The water tank of a window robot is filled through a hole that users open and close with wet fingers, often. From the filler's axis, at the surface of the tank's window: the hole is 11 mm across and its neck 6.5 mm long, open underneath. Round it is a recess 1 mm deep, 33.2 x 18.8 mm with round ends, in a gently crowned surface that is not square to the axis: it rises 14 degrees toward one end of the recess. A 0.6 mm breather hole lies 12.6 mm from the axis, toward that high end, with its own groove, 1.2 mm wide and 0.3 mm deep, which ends 16.5 mm from the axis, 0.1 mm short of the recess's end. It should be hidden but still draw air. The robot hangs upright, so water stands against the closure. Each of 60,000 robots a year takes one.

It must seal by its own spring and survive being pulled out many times, so I mould it in silicone as one piece. The stopper is 11.4 mm across in the 11 mm hole, which squeezes it all round. Below the neck it swells to a 12 mm bead that snaps behind the edge, with a taper to lead it in. It is hollow, with a 2 mm wall, so that the bead can give way when pulled.

The cap fills the recess and stands 0.6 mm proud. It covers the breather, but a plain end would shut the groove in the recess's floor too: both end 16.5 mm from the axis, so only slivers 0.02 mm wide would stay open, and the tank couldn't be sure of its air. So the cap's end has a notch over the groove, 2 mm wide and 1 mm long, from the cap's underside up to the tab's. Its two upright inner corners are rounded against tears. The edge under the tab, which a pull opens, is sharp there, as it is along the rest of the cap's end: the first mouldings should be pulled out many times, and if they tear, the mould's edge can be rounded by 0.3 mm. A tab 10 x 9 mm overhangs one end, with 0.4 mm under it for a fingernail. The mould parts at the tab's underside, away from the sealing faces.

The part in OpenSCAD (millimetres):

```openscad
// Filler plug.
//
// The filler's axis runs along Z at (PLUG_X, STRIP_Y) and meets the window's surface at filler_z(), 95.3; the breather lies toward +X.
// The window's surface is part of the panel's top face.

$fn = 96;

DISC_X = 75;  // here it only sets how far the slab under the crown runs
TOP_Z = 108.4;
HUMP_R = 110;
CROWN_FALL = 14;
CROWN_AXIS_Z = -350;
CROWN_SWEEP = 25;
STRIP_Y = -23.5;
PLUG_X = -63.6;
PLUG_L = 33;
PLUG_W = 18.6;
PLUG_PROUD = 0.6;
PLUG_SUNK = 1;
TAB_X = -44.8;
TAB_L = 10;
TAB_W = 9;
TAB_TOP = 2.6;
// in the cap's end, over the breather's groove
NOTCH_L = 1;
NOTCH_W = 2;
NOTCH_CORNER = 0.5;
FILLER_D = 11;
FILLER_NECK = 6.5;
SHELL_BOSS_Z = 57;

hump_x = HUMP_R * sin(CROWN_FALL);  // where the hump runs out into its straight flanks

// Height of the panel's top face: a round hump that runs out straight to both ends, crowned across.
function crown_z(x, y = 0) =
    let (
        hump = min(abs(x), hump_x),
        ridge = TOP_Z - HUMP_R + sqrt(pow(HUMP_R, 2) - pow(hump, 2)) - (abs(x) - hump) * tan(CROWN_FALL)
    )
    CROWN_AXIS_Z + sqrt(pow(ridge - CROWN_AXIS_Z, 2) - pow(y, 2));

function filler_z() = round(crown_z(PLUG_X, STRIP_Y) * 10) / 10;

// All that lies under the straight flank of the panel's top face on the plug's side, raised by lift.
module under_crown(lift = 0) {
    end = 2 * DISC_X + 30;
    foot = -60 - CROWN_AXIS_Z;
    translate([0, 0, CROWN_AXIS_Z])
        rotate([0, -90, 0])
            rotate([0, 0, -CROWN_SWEEP])
                rotate_extrude(angle = 2 * CROWN_SWEEP, $fn = 1440)
                    polygon([
                        [foot, hump_x],
                        [crown_z(-hump_x) + lift - CROWN_AXIS_Z, hump_x],
                        [crown_z(-end) + lift - CROWN_AXIS_Z, end],
                        [foot, end]
                    ]);
}

// A skin of the child outline between two heights over the panel's top face.
module crowned(top, bottom) {
    difference() {
        intersection() {
            translate([0, 0, SHELL_BOSS_Z])
                linear_extrude(height = TOP_Z + 10 - SHELL_BOSS_Z)
                    children();
            under_crown(top);
        }
        under_crown(bottom);
    }
}

module plug_outline() {
    translate([PLUG_X, STRIP_Y])
        hull()
            for (side = [-1, 1])
                translate([side * (PLUG_L - PLUG_W) / 2, 0])
                    circle(d = PLUG_W);
}

module notch_outline() {
    translate([PLUG_X + PLUG_L / 2, STRIP_Y])
        offset(r = NOTCH_CORNER)
            square([2 * (NOTCH_L - NOTCH_CORNER), NOTCH_W - 2 * NOTCH_CORNER], center = true);
}

// Square toward the filler, rounded at the free end.
module tab_outline() {
    corner = TAB_W / 2 - 0.3;
    translate([TAB_X, STRIP_Y])
        hull() {
            translate([-TAB_L / 2, -TAB_W / 2])
                square([TAB_L - corner, TAB_W]);
            for (side = [-1, 1])
                translate([TAB_L / 2 - corner, side * (TAB_W / 2 - corner)])
                    circle(r = corner);
        }
}

neck = filler_z() - FILLER_NECK;
r = FILLER_D / 2;

// stopper with its bead
module stopper() {
    translate([PLUG_X, STRIP_Y, 0])
        rotate_extrude()
            polygon([
                [r - 1.8, neck - 2.6],
                [r - 0.6, neck - 2.6],
                [r + 0.5, neck - 1],
                [r + 0.5, neck - 0.6],
                [r + 0.2, neck],
                [r + 0.2, TOP_Z],
                [r - 1.8, TOP_Z]
            ]);
}

module plug() {
    difference() {
        union() {
            intersection() {
                stopper();
                under_crown(0);
            }
            crowned(PLUG_PROUD, -PLUG_SUNK) plug_outline();
        }
        // notch for the tank's air; the tab roofs it
        translate([0, 0, neck])
            linear_extrude(height = TOP_Z - neck)
                notch_outline();
    }
    crowned(TAB_TOP, PLUG_PROUD - 0.2) tab_outline();
}

plug();
```
